Behind a removable cover at the back of a mobile robot, the user finds a circuit breaker and a power socket. This part holds both. It spans two frame rails of mild steel whose facing sides are 225 mm apart and 22 mm high.

Datum: midway between the rails, at the height of the two devices' centres. The rails' top, where the deck lies, is 29 mm above it. The breaker sits 5 mm right of the datum, seen from behind the robot, with a body 34 x 14.6 mm. The socket sits 52 mm to the same side, body 29 x 14 mm. Both snap into a sheet about 2 mm thick and have bezels 5 mm longer than their bodies.

A computer slides out underneath, with its top 15 mm below the datum. Expect a finger's push of 20 N on either device. Dry indoor air. We build 300 a year.

A flat plate does this. I laser-cut it from 1.9 mm DC01, which suits the snap-in barbs and welds to the steel rails without brackets or screws.

It is 225 wide, to fit between the rails, and 42 high. The top edge is level with the rails; the bottom edge ends 13 mm below the devices' centres and leaves 2 mm over the computer on its way out. The upper 22 mm of each end lies against a rail for the weld.

The openings are 0.4 mm larger than the bodies each way: 34.4 x 15 and 29.4 x 14.4. That leaves 15 mm of plate between them, so the bezels do not touch.

The weakest section is at the breaker, where 27 mm of height remains. A push of 20 N near mid-span gives 1.1 N m there, or about 70 MPa.

CAD program (build123d, mm):

```python
"""Service panel. The origin lies at the height of its two openings."""

from build123d import *

T_PART = 1.9
T_DECK = 3.04
HEIGHT = 328
Z_DECK = HEIGHT - T_DECK
HATCH_SCREWS = (240, 332)
PAYLOAD_X = 155
RAIL = (50, 488, 22)
SERVICE_H = 42
Z_SERVICE = 296
RAIL_X = (PAYLOAD_X + HATCH_SCREWS[0] / 2) / 2
BREAKER = (34, 14.6, 30)
BREAKER_X = -5
SNAP_PLAY = 0.4
USER_SOCKET = (29, 14, 20)
USER_X = -52

with BuildPart() as panel:
    with BuildSketch(Plane.XZ):
        with Locations((0, Z_DECK - Z_SERVICE)):
            Rectangle(2 * RAIL_X - RAIL[0], SERVICE_H, align=(Align.CENTER, Align.MAX))
        for x, size in ((BREAKER_X, BREAKER), (USER_X, USER_SOCKET)):
            with Locations((x, 0)):
                Rectangle(size[0] + SNAP_PLAY, size[1] + SNAP_PLAY, mode=Mode.SUBTRACT)
    extrude(amount=T_PART)

result = panel.part
```
